We need the thumb lever of a swing-top bottle, 200,000 a year. Take its pivot axis as zero.

It turns in two blind dimples in the glass collar, 3.6 mm across, centred 0.3 mm below the axis, with their bottoms 30 mm apart. The collar is 36 mm across. On each side it pulls down an inward hook of 3 mm wire. Shut, the hooks lie 16.9 mm below the axis and 4.1 mm behind it, and bear 22.9 mm either side of the middle. That is 14 degrees past dead centre, and the lever must stop there, on the front of the neck, which is 32.4 mm across at 19 mm below the axis. The hooks' legs leave 52.5 mm between them 5 mm above the hooks, and 53.7 mm at their widest.

Each hook pulls up with at most 143 N. Thumbs work the lever from the front, through about 95 degrees. It is washed daily at 80 °C and must snap into the glass without tools.

Everything this lever does can be bent into one wire: tip, arm, eye, thumb bow, eye, arm, tip. I use 3 mm stainless spring steel 301, formed on a CNC bender; it needs no coating that the hooks could wear through.

The tips end 30 mm apart, so each sits about 3 mm deep in the glass. The arms spread to 49 mm between centres, clear of the collar and, at 52 mm overall, between the legs. There each arm stands 8 mm outside the tip's bearing, so a pull of 143 N gives 143 × 8 / 2.65 = 430 MPa in it, well within wire drawn to 1,250 MPa.

Each eye is about three quarters of a turn, 4.5 mm inside, which leaves the 3 mm hook free to swing. Its inside radius of 2.25 mm is why I don't take harder wire. The bow leaves the eye inward, so it passes beside the arm, and droops 13 degrees. Its nose comes 17.7 mm in front of the axis: the neck's radius plus half the wire, which makes the stop.

CAD program (OpenSCAD, mm):

```openscad
// Lever.

$fn = 96;

dimple_x = 15;
wire_d = 3;
elbow_x = 21.8;
elbow_r = 4.5;
knee_drop = 10;
knee_r = 15;
eye_x = 24.5;
eye_drop = 17.5;
eye_r = 3.75;
// degrees by which the bow leaves the eye inward and downward
eye_twist = 25;
bow_droop = 13;
bow_reach = 17.7; // to the nose of the bow, which lies on the neck

function unit(v) = v / norm(v);
function flip_x(p) = [-p.x, p.y, p.z];

// Both ends of the arc that rounds a corner.
function bend(before, corner, after, radius) =
    let (
        u = unit(before - corner),
        v = unit(after - corner),
        setback = radius / tan(acos(u * v) / 2)
    )
    [corner + u * setback, corner + v * setback];

// Stations [point, heading] of the arc that leaves start along heading and
// reaches end. The start itself is left out.
function arc(start, heading, end) =
    let (
        chord = end - start,
        turn = 2 * acos(unit(chord) * heading),
        radius = norm(chord) / (2 * sin(turn / 2)),
        side = unit(chord - (chord * heading) * heading),
        steps = ceil(turn * $fn / 360)
    )
    [for (i = [1:steps])
        let (a = turn * i / steps)
        [start + radius * (sin(a) * heading + (1 - cos(a)) * side),
         cos(a) * heading + sin(a) * side]];

// Tip, arm, eye, thumb bow, eye, arm, tip. The bow passes inside each arm, and its nose stops on the neck.
function lever_path() =
    let (
        inward = [-sin(eye_twist), -cos(eye_twist), 0],
        up = [0, 0, 1],
        front = [eye_x, 0, -eye_drop],
        back = [eye_x, 2 * eye_r, -eye_drop],
        leave = back + (inward * (1 + sin(bow_droop)) + up * cos(bow_droop)) * eye_r,
        heading = inward * cos(bow_droop) - up * sin(bow_droop),
        apex = leave - heading * (leave.x / heading.x),
        apex_to_nose = (apex.y + bow_reach) * norm([heading.y, heading.z]) / heading.y,
        bow_r = apex_to_nose * -heading.x / (1 + heading.x),

        tip = [dimple_x, 0, 0],
        elbow = [elbow_x, 0, 0],
        knee = [eye_x, 0, -knee_drop],
        outward = [1, 0, 0],
        along_arm = unit(knee - elbow),
        elbow_ends = bend(tip, elbow, knee, elbow_r),
        knee_ends = bend(elbow, knee, front, knee_r),
        bow_start = bend(leave, apex, flip_x(leave), bow_r)[0],

        half = concat(
            [[tip, outward], [elbow_ends[0], outward]],
            arc(elbow_ends[0], outward, elbow_ends[1]),
            [[knee_ends[0], along_arm]],
            arc(knee_ends[0], along_arm, knee_ends[1]),
            [[front, -up]],
            arc(front, -up, back),
            arc(back, up, leave),
            [[bow_start, heading]]
        )
    )
    concat(
        half,
        arc(bow_start, heading, flip_x(bow_start)),
        [for (i = [len(half) - 2:-1:0]) [flip_x(half[i][0]), -flip_x(half[i][1])]]
    );

// Round wire along a list of stations, as one skin.
module wire(path, d) {
    sides = $fn;
    last = len(path) - 1;

    // Each normal is carried on from the one before, so that the skin doesn't twist.
    normals = [for (i = 0, n = [0, 1, 0];
                    i <= last;
                    i = i + 1,
                    n = i <= last ? unit(n - (n * path[i][1]) * path[i][1]) : n) n];

    points = [for (i = [0:last])
        let (n = normals[i], b = cross(path[i][1], n))
        for (j = [0:sides - 1])
            let (a = 360 * j / sides)
            path[i][0] + d / 2 * (cos(a) * n + sin(a) * b)];

    skin = [for (i = [0:last - 1], j = [0:sides - 1])
        let (
            k = (j + 1) % sides,
            near = i * sides,
            far = near + sides
        )
        each [[near + j, far + j, far + k], [near + j, far + k, near + k]]];

    start_cap = [for (j = [0:sides - 1]) j];
    end_cap = [for (j = [sides - 1:-1:0]) last * sides + j];

    polyhedron(points = points, faces = concat([start_cap], skin, [end_cap]), convexity = 8);
}

wire(lever_path(), wire_d);
```
